- Sits between the two ball bearings of a steering pivot and takes the nut's clamp force from one inner ring to the other.
- Pivot pin: 14.99 mm in diameter.
- Bearings: 15 × 32 × 9 mm with outer flanges. The inner rings are 20.1 mm across at their faces, and the outer rings begin at 20.2 mm.
- The housing is 44 mm long. Each bearing sinks 7 mm into it, and its flange rests on the end face.
- The nut must never load the balls sideways. Up to 0.2 mm of end float is allowed.
- Clamp force: about 12 kN.
- Sealed from dirt by the bearings.
- Needed: 20 a year.

With both flanges on the housing, the bearings' inner faces are 44 − 2 × 7 = 30 mm apart. A spacer of just 30 mm could come out short, and the nut would then squeeze the balls. I face it to 30.2 mm and so use the allowed float. Nothing is left above that, so the length over the zinc must lie between 30.1 and 30.2 mm, which leaves 0.1 to 0.2 mm of float in a 44 mm housing.

The outside is 20 mm, so it bears on almost the whole inner ring and cannot touch the outer one. The bore is 15.5 mm, which slides over the pin and leaves the guiding to the bearings. Inside its chamfers each end face keeps 92 mm², so 12 kN gives 130 MPa, which the steel holds.

Length is the only size that matters, so I turn and drill it from free-cutting bar and face both ends. The edges have a 0.3 mm chamfer, and zinc plating protects it before and after assembly.

The part in CadQuery (millimetres):

```python
"""Kingpin spacer."""

import cadquery as cq

BOSS_LENGTH = 44
KINGPIN_RACE = (15, 32, 9, 35, 2)  # F6002: bore, outside, width, flange and its thickness
BOSS_FLANGE = KINGPIN_RACE[4]
BOSS_SUNK = KINGPIN_RACE[2] - BOSS_FLANGE
END_FLOAT = 0.2  # a spacer between two bearings is this much longer than the gap that the housing leaves between them, so that the nut does not clamp through the balls
SHOULDER_D = 20
SPACER_EDGE = 0.3

d, bore, length = SHOULDER_D, 15.5, BOSS_LENGTH + END_FLOAT - 2 * BOSS_SUNK  # outside, bore, length

result = (
    cq.Workplane("XY")
    .circle(d / 2)
    .circle(bore / 2)
    .extrude(length)
    .faces("|Z")
    .edges()
    .chamfer(SPACER_EDGE)
)
```
